Design the seal under a round plastic cover on a robot link. The cover is 108 mm across and closes an 80 mm opening in a flat machined face. Three M3 screws on a 98 mm circle, 120° apart, hold it. Round each screw the cover has a foot, 6 mm in diameter at its root, that stands on the metal and fixes the gap at 1 mm. The cover is hollow underneath: only its 2.2 mm wall, and a boss 9.6 mm wide that runs from each foot out to the wall, press on the seal. The cover is thin ABS, so the seal must press lightly. It has to keep out dust and splashes (IP54) and survive repeated opening during repairs. 500 a year.

With the gap fixed by the feet, the seal only has to fill it gently. Closed-cell foam 1.6 mm thick is squeezed to 1 mm, a little over a third, which seals without lifting the ABS between screws.

The ring is 108 mm outside, level with the cover's edge, and 87 mm inside, which keeps it 3.5 mm clear of the opening. Three 6 mm holes let the feet through. They also locate the ring while the cover goes on, so it needs no glue. The 10.5 mm width follows from those holes: it leaves 2.5 mm of foam inside each, 1.8 mm of it pressed by the boss, and 2 mm outside, so the seal runs unbroken past the screws. The ring is flat and is laser cut from sheet without a tool.

The model, in FreeCAD:

```python
"""Upper arm shoulder gasket."""

import FreeCAD as App
import Part
from FreeCAD import Vector

LINING = 1
FOAM_FREE = 1.6
SHOULDER_CAP_R = 54
CAP_FOOT = 6
CAP_GASKET = 10.5


def ring(bore, outside, width):
    outer = Part.makeCylinder(outside / 2, width)
    inner = Part.makeCylinder(bore / 2, width + 2, Vector(0, 0, -1))
    return outer.cut(inner)


def circle_of(circle, z):
    """Places on a screw circle (diameter, count)."""
    diameter, count = circle
    return [App.Rotation(Vector(0, 0, 1), 360 * k / count).multVec(Vector(diameter / 2, 0, z)) for k in range(count)]


def cap_screws(z=0):
    return circle_of((2 * SHOULDER_CAP_R - 10, 3), z)


thickness = LINING * FOAM_FREE

gasket = ring(2 * (SHOULDER_CAP_R - CAP_GASKET), 2 * SHOULDER_CAP_R, thickness)
for at in cap_screws(-1):
    gasket = gasket.cut(Part.makeCylinder(CAP_FOOT / 2, thickness + 2, at))

result = gasket
Part.show(result)
```
